Every tool on this robot bolts to one flange, which in turn bolts to the output of the last reducer. Dimensions are from the reducer's output face, z 0, outward.
- Reducer side: output Ø120, six M10 threads on a 102 mm circle in three pairs, 30° apart within a pair, and one 6 mm locating pin on the same circle.
- Tool side: ISO 9409-1-125-6-M10, with its face at z 19. That means Ø160 outside, an 80 H7 recess, six M10 on 125 and one 10 mm dowel hole on 125.
- Tool screws reach 15 mm into the flange. Tools are changed often.
- Screws that hold the flange must not stand above the tool face.
- Peak torque about the axis is 1,250 N m, and 2,500 N m of bending.
- A 6 mm gauge pin enters the rim to set the axis to zero.
- 1,500 a year, in a damp hall.

Tools come and go, so the threads and the recess must not wear. That rules out aluminium, and the flange is turned from C45 steel and blackened. Blackening alone does not keep rust off in a damp hall, so the flange is oiled, and its recess again at each change of tool. The face to the reducer and the tool face are wiped dry before they are joined. The tool threads are cleaned of all oil before each tool is fitted, since their screws are set with locking compound, which does not hold on oil. The holes in its face are made in one set-up, so the two patterns agree.

It is 19 mm thick above the reducer, plus a 3 mm rim that fits over the 120 mm output and centres it. The tool threads go right through, which gives the screws their 15 mm. They and the dowel hole break 2.5 mm into the bore of the rim, so the burrs there must come off before the flange is fitted. A tool screw that reaches in more than 19 mm would press on the edge of the reducer's output and must not be used.

The fixing screws sit in counterbores 11 mm deep, so their 10 mm heads stay 1 mm under the tool face and 8 mm of steel is left beneath them. To carry 1,250 N m by friction of 0.15, each must press with 27 kN, about half of what an M10 of class 12.9 bears. Three of the tool threads fall between the two screws of a pair, with over 4 mm of metal to each counterbore.

The part in build123d (millimetres):

```python
"""Tool flange, in the frame of its reducer: the output face lies on z = 46 and the tool face on z = 65."""

import math
from typing import NamedTuple
from build123d import *

FLIP = Rot(180, 0, 0)
WAYS = {"+X": (1, 0, 0), "-X": (-1, 0, 0), "+Y": (0, 1, 0), "-Y": (0, -1, 0), "+Z": (0, 0, 1), "-Z": (0, 0, -1)}
PITCH = {3: 0.5, 4: 0.7, 5: 0.8, 6: 1, 8: 1.25, 10: 1.5, 12: 1.75, 16: 2, 20: 2.5}  # ISO 261 coarse
CLEAR = {3: 3.4, 4: 4.5, 5: 5.5, 6: 6.6, 8: 9, 10: 11, 12: 13.5, 16: 17.5, 20: 22}  # ISO 273 medium
HEAD = {3: 5.5, 4: 7, 5: 8.5, 6: 10, 8: 13, 10: 16, 12: 18, 16: 24, 20: 30}  # ISO 4762
REAM_STOCK, REAM_SHORT = 0.25, 0.5  # on the diameter; a reamer stops so far before the drill's cone
LEAD_IN = 1  # chamfer at the mouth of a seat
EDGE = 0.5  # chamfer on turned edges and round plates


def sin(degrees):
    return math.sin(math.radians(degrees))


def cos(degrees):
    return math.cos(math.radians(degrees))


def polar(radius, degrees):
    return radius * cos(degrees), radius * sin(degrees)


def facing(way, x=0, y=0, z=0):
    """A place whose z axis points that way."""
    return Plane((x, y, z), (0, 1, 0) if "X" in way else (1, 0, 0), WAYS[way]).location


def lift(place, height):
    return place * Pos(0, 0, height)


def circle(place, pcd, count, start=0, skip=()):
    return [place * Pos(*polar(pcd / 2, start + 360 * k / count)) for k in range(count) if k not in skip]


def both(size):
    return -size, size


class Cut(NamedTuple):
    """A machined feature. Each place lies at its mouth, with z pointing out of the metal."""

    name: str
    kind: str  # bore, seat, pad, keyway, spigot, drill, sink, ream or tap
    places: list
    d: float
    depth: float
    core: float = 0  # the diameter that is open before the cut, or that a spigot keeps, or the corner radius of a pad
    length: float = 0  # of a pad or keyway, along x
    blind: bool = False  # the drill leaves its point in the metal
    edge: float = 0  # chamfer round a mouth that stays open to the hand


class Bolts(NamedTuple):
    """Socket cap screws of class 12.9, set with locking compound. Each seat lies under a head; the thread begins at the depth of the grip."""

    size: int
    length: int
    grip: float
    seats: list

    def at(self, *places):
        return self._replace(seats=[place * seat for place in places for seat in self.seats])

    def turned_round(self):
        return self._replace(seats=[lift(seat, -self.grip) * FLIP for seat in self.seats])

    def clear(self, beyond=1):
        return Cut(f"holes for M{self.size}", "drill", self.seats, CLEAR[self.size], self.grip + beyond)

    def sunk(self, depth):
        return Cut(f"counterbores for M{self.size}", "sink", [lift(seat, depth) for seat in self.seats], HEAD[self.size] + (1 if self.size == 16 else 2), depth)

    def tapped(self, depth=0):
        return Cut(f"threads M{self.size}", "tap", [lift(seat, -self.grip) for seat in self.seats], self.size, depth or math.ceil(self.length - self.grip + 1.5 * PITCH[self.size]))


class Dowel(NamedTuple):
    """Hardened pins across a joint. Each place lies in the joint's face; the pin is tight in the piece under it and slides into the one over it."""

    d: int
    length: int
    places: list
    diamond: bool = False  # beside a pilot or a round pin it only clocks the joint: its free half is relieved along x, the line between the two

    @property
    def name(self):
        return f"{'Diamond pin' if self.diamond else 'Dowel'} {self.d}x{self.length}"

    def at(self, *frames):
        return self._replace(places=[frame * place for frame in frames for place in self.places])

    def tight(self):
        return Cut("dowel seats", "ream", self.places, self.d - PIN_FIT, self.length / 2)

    def sliding(self):
        return Cut("dowel seats", "ream", [place * FLIP for place in self.places], self.d + PIN_FIT, self.length / 2 + 1)


def zero_marks(*places):
    """At the zero of an axis, the two pins of its mastering gauge enter the links on both sides"""
    return Cut("mastering seats", "ream", [lift(place, 1) for place in places], 6, 8)


class Turned(NamedTuple):
    """A turned piece: its outside and its bore as (radius, z), both with z rising."""

    outer: list
    inner: list


def stepped(start, outside, inside=()):
    """A turned piece from steps (diameter, z at which the step ends), with all outer corners chamfered."""

    def side(steps, out):
        points, z = [], start
        for k, (d, end) in enumerate(steps):
            before, after = (min(EDGE, out * (d - steps[j][0]) / 2) if 0 <= j < len(steps) else EDGE for j in (k - 1, k + 1))
            points += [(d / 2 - out * before, z), (d / 2, z + before)] if before > 0 else [(d / 2, z)]
            points += [(d / 2, end - after), (d / 2 - out * after, end)] if after > 0 else [(d / 2, end)]
            z = end
        return list(dict.fromkeys(points))

    return Turned(side(outside, 1), side(inside, -1))


FLANGE_OUT = 215


class Reducer(NamedTuple):
    """A two-stage cycloidal reducer. The case's mounting face lies on z = 0, the output face on z = out."""

    d: int
    flange: tuple
    pilot: int
    body: tuple
    carrier: int
    rear: int
    out: int
    bore: int
    sun: int
    crank_circle: int
    pcd: int
    spread: tuple  # the carrier's screws lie in three clusters between the cranks
    sealed: int = 0  # the diameter round which an O-ring lies in the output face; without one, a cap or plug shuts the bore

    def seats(self, z):
        return [Pos(*polar(self.pcd / 2, middle + off), z) for middle in (60, 180, 300) for off in self.spread]

    def through(self, size, length):
        return Bolts(size, length, self.out - self.rear, [seat * FLIP for seat in self.seats(self.rear)])

    def onto(self, size, length, grip):
        return Bolts(size, length, grip, self.seats(self.out + grip))

    @property
    def dowel(self):
        """It is pressed into the bare link, so that no press bears on the reducer."""
        return Dowel(*((10, 30) if self.d > 300 else (6, 16)), [Rot(0, 0, 120) * facing("-Z", self.pcd / 2, 0, self.out)], diamond=True)


A6_REDUCER = Reducer(176, (0, 30), 140, (-30, 36), 120, -16, 46, 38, 48, 84, 102, (-15, 15))
NOSE = 150  # from the wrist centre to the A6 case
A6_CARRIER_BOLTS = A6_REDUCER.onto(10, 20, 8)
PIN_FIT = 0.02
TOOL_FACE, TOOL_D, TOOL_RECESS, TOOL_PCD = FLANGE_OUT - NOSE, 160, 80, 125
TOOL_FLANGE = stepped(A6_REDUCER.out - 3, [(TOOL_D, TOOL_FACE)], [(A6_REDUCER.carrier, A6_REDUCER.out), (40, TOOL_FACE - 8), (TOOL_RECESS, TOOL_FACE)])
SWIVEL_HEIGHT = 40
TOP_THICK = 15
TOP_Z = -SWIVEL_HEIGHT - TOP_THICK
GRIPPER_BOLTS = Bolts(10, 70, -TOP_Z, circle(facing("-Z", z=TOP_Z), TOOL_PCD, 6))
DOWEL = Pos(*polar(TOOL_PCD / 2, 30))
DOWEL_HOLE = Cut("dowel hole", "ream", [DOWEL], 10, SWIVEL_HEIGHT)
ON_FLANGE = facing("-Z", z=TOOL_FACE)
TOOL_FLANGE_CUTS = [
    A6_CARRIER_BOLTS.sunk(11),
    A6_CARRIER_BOLTS.clear(),
    GRIPPER_BOLTS.at(ON_FLANGE).tapped(25),
    DOWEL_HOLE._replace(places=[ON_FLANGE * DOWEL * FLIP], depth=22),
    A6_REDUCER.dowel.tight(),
    zero_marks(facing("-Y", 0, -TOOL_D / 2, TOOL_FACE - 10)),
]


def outline(corners, plane=Plane.XY):
    """A sketch through corners (u, v) or (u, v, radius of the corner)."""
    points = [Vector(*corner[:2]) for corner in corners]
    ends, edges = [], []
    for k, corner in enumerate(corners):
        here = points[k]
        if len(corner) < 3:
            ends.append((here, here))
            continue
        back, on = (points[k - 1] - here).normalized(), (points[(k + 1) % len(points)] - here).normalized()
        half = back.get_angle(on) / 2
        ends.append(tuple(here + way * (corner[2] * cos(half) / sin(half)) for way in (back, on)))
        edges.append(Edge.make_three_point_arc(ends[-1][0], here + (back + on).normalized() * (corner[2] / sin(half) - corner[2]), ends[-1][1]))
    edges += [Edge.make_line(ends[k - 1][1], ends[k][0]) for k in range(len(ends))]
    face = Face(Wire(edges))
    return plane.location * (face if face.normal_at().Z > 0 else -face)


def round_body(profile, place=Pos()):
    """A profile (radius, z) revolved about the z axis of a place."""
    return place * Solid.revolve(outline(profile, Plane.XZ), 360, Axis.Z)


def rectangle(width, height, radius, x=0, y=0):
    return [(x + u * width / 2, y + v * height / 2, radius) for u, v in ((-1, -1), (1, -1), (1, 1), (-1, 1))]


def two_circles(first, second, grow=0):
    """The sketch round two circles (x, radius) on the x axis, the first to the right."""
    (x1, r1), (x2, r2) = ((x, radius + grow) for x, radius in (first, second))
    angle = 90 + math.degrees(math.asin((r1 - r2) / (x1 - x2)))
    (a, b), (c, d) = ([Vector(x, 0) + Vector(polar(radius, side * angle)) for side in both(1)] for x, radius in ((x1, r1), (x2, r2)))
    return Face(Wire([Edge.make_three_point_arc(a, (x1 + r1, 0), b), Edge.make_line(b, d), Edge.make_three_point_arc(d, (x2 - r2, 0), c), Edge.make_line(c, a)]))


def section(turned):
    """Half the section of a turned piece."""
    inner = turned.inner or [(0, turned.outer[0][1]), (0, turned.outer[-1][1])]
    return outline(turned.outer + inner[::-1], Plane.XZ)


def ring(outer, inner, start, end):
    return round_body([(inner / 2, start), (outer / 2, start), (outer / 2, end), (inner / 2, end)])


def cutter(cut):
    """The room that one feature of a cut takes."""
    r = cut.d / 2
    if cut.kind == "pad":
        return Solid.extrude(outline(rectangle(cut.length, cut.d, cut.core)), (0, 0, -cut.depth))
    if cut.kind == "keyway":
        return Solid.extrude(two_circles((cut.length / 2 - r, r), (r - cut.length / 2, r)), (0, 0, -cut.depth))
    if cut.kind == "spigot":
        return round_body([(cut.core / 2 - LEAD_IN, 0), (cut.core / 2, -LEAD_IN), (cut.core / 2, -cut.depth), (r, -cut.depth), (r, 0)])
    if cut.kind == "seat":
        return round_body([(0, 0), (0, -cut.depth), (r, -cut.depth), (r, -LEAD_IN), (r + LEAD_IN, 0)])
    if cut.kind == "tap":
        core, drilled = r - PITCH[cut.d] / 2, cut.depth + 2 * PITCH[cut.d]
        return round_body([(0, 0), (0, -drilled - 0.6 * core), (core, -drilled), (core, -cut.depth), (r, -cut.depth), (r, 0)])
    if cut.kind == "ream":
        core = (round(cut.d) - REAM_STOCK) / 2
        return round_body([(0, 0), (0, -cut.depth - REAM_SHORT - 0.6 * core), (core, -cut.depth - REAM_SHORT), (core, -cut.depth), (r, -cut.depth), (r, 0)])
    if cut.blind:
        return round_body([(0, 0), (0, -cut.depth - 0.6 * r), (r, -cut.depth), (r, 0)])
    return ring(cut.d, 0, -cut.depth, 0)


def machine(*cuts):
    """Takes the cuts out of the part that is being built."""
    for cut in cuts:
        tool = cutter(cut)
        add([place * tool for place in cut.places], mode=Mode.SUBTRACT)
        if cut.edge:
            add([round_body([(0, 0), (0, -cut.edge), (cut.d / 2, -cut.edge), (cut.d / 2 + cut.edge, 0)], place) for place in cut.places], mode=Mode.SUBTRACT)


def turned_piece(turned, *cuts):
    with BuildPart() as piece:
        revolve(section(turned))
        machine(*cuts)
    return piece.part


result = turned_piece(TOOL_FLANGE, *TOOL_FLANGE_CUTS)
```
